Job: guide the water round a propeller, hold its motor, and tie both to a frame. Depths count back from the duct's mouth along its axis.

The motor's 25 mm flange seats at 6 mm, on three M2 screws on an 18.4 mm circle, put in from the mouth. The motor's shaft turns inside that circle and ends 6.5 mm ahead of the seat; the collar on it, with its set screw, sweeps 9.7 mm across and must run free. The propeller is 56.6 mm across, centred at 27 mm. The motor's 4.2 mm lead leaves sideways at 11.9 mm. Its plug, 13.6 mm across, must pass the wall, and a 15.8 mm grommet centred at 17 mm closes the way.

The frame has a 63.2 mm opening. In its axes the mouth's centre is (142, 80, 53) and the duct points along (0.74, -0.41, 0.53). Screws of 2.9 mm run along x into bosses that end at (114, 115, 67.5), (112, 47, 54) and (145, 108.5, 10).

Thrust is 25 N either way; a quay wall can knock the rim with 250 N. Sea water; 6,000 a year.

Ring, motor mount and ears come out of one mould in PA6-GF30, stiff enough to keep the propeller's tip about 0.8 mm from the wall.

The ring is 63 mm outside, 36.5 long and about 2.4 thick. Three struts carry a nose cone that takes the motor's flange. One strut is 3.4 mm thick, against 2.2 for the others, and the lead leaves behind it. The screw wells open toward the mouth. A 4 mm hole in the cone's tip lets water through.

The frame's screws stand 42 degrees to the duct's axis, but the mould opens along that axis. So the ears lie square to the screws, and their eyes are slots of 5.6 x 3.2 mm drawn along the duct. A 2.9 mm screw crossing a 4 mm ear at that angle needs 4.8.

The ears fan out toward the ring and have 1.2 mm fillets. I estimate 60 MPa at their roots under the 250 N knock, to be tested with the plastic wet.

The model, in CadQuery:

```python
"""Right duct."""

import math
import cadquery as cq

DRAFT = 1
M2_CLEAR = 2.4
THRUSTER_MOUTH, TOE, TILT = (142, 80, 53), 29, 32
DUCT_R = 31.5
DUCT_BORE = 28.9
DUCT_LENGTH = 37
DUCT_WAIST = -21
CONE_R, CONE_TIP, CONE_FOOT, CONE_DRAIN, MOTOR_SEAT = 14.5, 7, -9, 4, -6
DUCT_EARS = [(114, 115, 67.5), (112, 47, 54), (145, 108.5, 10)]  # where they meet the frame's bosses
EAR_ROOTS = [(-75, -45), (21, 53), (158, 188)]  # degrees round the duct
EAR = 4
EAR_R = 5
EAR_FILLET = 1.2
EAR_SLOT = (5.6, 3.2)
MOTOR_PCR = 9.2
WELL = 4.4
WELL_FLOOR = 2
WELL_ANGLES = (60, 180, 300)
GROMMET_D = 15.5
GROMMET_Z = -17
BASE_R = 12.5


def section(points):
    """A closed outline through points (u, v); a third number is the radius of the arc that ends there, positive if clockwise."""
    outline = cq.Workplane("XZ").moveTo(*points[0])
    for end in points[1:]:
        if len(end) == 3:
            outline = outline.radiusArc(end[:2], end[2])
        else:
            outline = outline.lineTo(*end)
    return outline.close()


def turned(points):
    """The solid of revolution about Z of an outline (r, z)."""
    return section(points).revolve(360, (0, 0, 0), (0, 1, 0))


def pin(radius, start, way, length, draft=DRAFT):
    """A drafted round boss or core pin that narrows along its way; a negative draft widens it."""
    return cq.Solid.makeCone(radius, radius - length * math.tan(math.radians(draft)), length, start, way)


def bore(diameter, start, way, length):
    return cq.Solid.makeCylinder(diameter / 2, length, start, way)


def polar(radius, degrees, z=0):
    return cq.Vector(radius * math.cos(math.radians(degrees)), radius * math.sin(math.radians(degrees)), z)


def thruster_plane():
    """A thruster's own frame: z outward along its axis, x toward the middle of the vehicle, where its lead leaves."""
    toe, tilt = math.radians(TOE), math.radians(TILT)
    axis = cq.Vector(math.cos(tilt) * math.cos(toe), -math.cos(tilt) * math.sin(toe), math.sin(tilt))
    inward = cq.Vector(-1, 0, 0)
    return cq.Plane(THRUSTER_MOUTH, xDir=inward - axis * inward.dot(axis), normal=axis)


def ear_planes():
    """The middle planes of a right-hand duct's ears in its own frame; they lie square to the vehicle's X."""
    duct = thruster_plane()
    planes = []
    for x, y, z in DUCT_EARS:
        eye = duct.toLocalCoords(cq.Vector(x - EAR / 2, y, z))
        ahead = duct.toLocalCoords(cq.Vector(x - EAR / 2 + 1, y, z))
        planes.append(cq.Plane(eye, normal=ahead - eye))
    return planes


def ear_column(plane, root):
    """An ear fans out from its eye to the duct's wall; its outline, drawn along the duct's axis."""
    eye = cq.Vector(plane.origin.x, plane.origin.y, 0)
    feet = [polar(DUCT_BORE + 1, angle) for angle in root]
    tangents = []
    for foot, way in zip(feet, (1, -1)):
        aim = foot - eye
        angle = math.atan2(aim.y, aim.x) + way * math.acos(EAR_R / aim.Length)
        tangents.append(eye + polar(EAR_R, math.degrees(angle)))
    return (
        cq.Workplane("XY", origin=(0, 0, 10))
        .moveTo(feet[0].x, feet[0].y)
        .lineTo(tangents[0].x, tangents[0].y)
        .threePointArc((eye + eye.normalized() * EAR_R).toTuple()[:2], tangents[1].toTuple()[:2])
        .lineTo(feet[1].x, feet[1].y)
        .close()
        .extrude(-DUCT_LENGTH - 30)
    )


def duct_ear(plane, root):
    """Three ears, spread round the duct, bear a knock of 250 N on its rim with 60 MPa at their roots."""
    slot = cq.Workplane("XY", origin=plane.origin.toTuple()).slot2D(*EAR_SLOT).extrude(1.5 * EAR, both=True)
    return (
        cq.Workplane("XY")
        .cylinder(6 * DUCT_LENGTH, DUCT_R - 0.4)
        .union(cq.Workplane(plane).cylinder(EAR, 4 * DUCT_R))
        .edges("%ELLIPSE")
        .fillet(EAR_FILLET)
        .intersect(ear_column(plane, root))
        .cut(cq.Workplane("XY").cylinder(6 * DUCT_LENGTH, DUCT_R - 0.35))
        .cut(bore(2 * (DUCT_R + EAR_FILLET), (0, 0, 1.3 - DUCT_LENGTH), (0, 0, -1), EAR))
        .cut(slot)
    )


def strut(thickness):
    side = [(2.5, CONE_FOOT), (DUCT_BORE + 1, CONE_FOOT), (DUCT_BORE + 1, -2.5), (CONE_R, 0.5), (2.5, CONE_TIP - 1)]
    return (
        cq.Workplane("XY", origin=(0, 0, CONE_FOOT))
        .rect(4 * DUCT_R, thickness)
        .extrude(CONE_TIP - CONE_FOOT, taper=1.5)
        .intersect(section(side).extrude(thickness, both=True))
    )


def make_right_duct():
    lip, tail = -1.2, 1.2 - DUCT_LENGTH
    ring = [(DUCT_R, DUCT_WAIST), (DUCT_R - 0.25, lip), (DUCT_BORE + 0.15, lip, -1.11), (DUCT_BORE, CONE_FOOT),
            (DUCT_BORE + 0.3, tail), (DUCT_R - 0.2, tail, -1.06)]
    wells = [polar(MOTOR_PCR, angle, MOTOR_SEAT) for angle in WELL_ANGLES]

    room = turned([(0, CONE_FOOT), (BASE_R + 0.12, CONE_FOOT), (BASE_R + 0.06, MOTOR_SEAT), (BASE_R - 0.5, MOTOR_SEAT),
                   (2.4, CONE_TIP - 2.5, -17), (0, CONE_TIP - 2.5)])
    for well in wells:
        room = room.cut(pin(3.6, well, (0, 0, 1), 12, -DRAFT))

    duct = turned(ring).union(
        turned([(0, CONE_FOOT), (CONE_R, CONE_FOOT), (CONE_R - 0.2, MOTOR_SEAT + 0.5), (3, CONE_TIP - 0.6, -16), (0, CONE_TIP - 0.6)])
    )
    for angle, thickness in ((0, 3.4), (120, 2.2), (240, 2.2)):
        duct = duct.union(strut(thickness).rotate((0, 0, 0), (0, 0, 1), angle))
    duct = duct.cut(room)
    for well in wells:
        duct = duct.cut(bore(M2_CLEAR, well, (0, 0, 1), 5))
        duct = duct.cut(pin(WELL / 2, well + cq.Vector(0, 0, WELL_FLOOR), (0, 0, 1), 12, -DRAFT))
    for plane, root in zip(ear_planes(), EAR_ROOTS):
        duct = duct.union(duct_ear(plane, root))
    return duct.cut(bore(CONE_DRAIN, (0, 0, CONE_FOOT), (0, 0, 1), 20)).cut(lead_hole())


def lead_hole():
    return pin(GROMMET_D / 2, (DUCT_BORE - 1.5, 0, GROMMET_Z), (1, 0, 0), 40, -0.5)


result = make_right_duct()
```
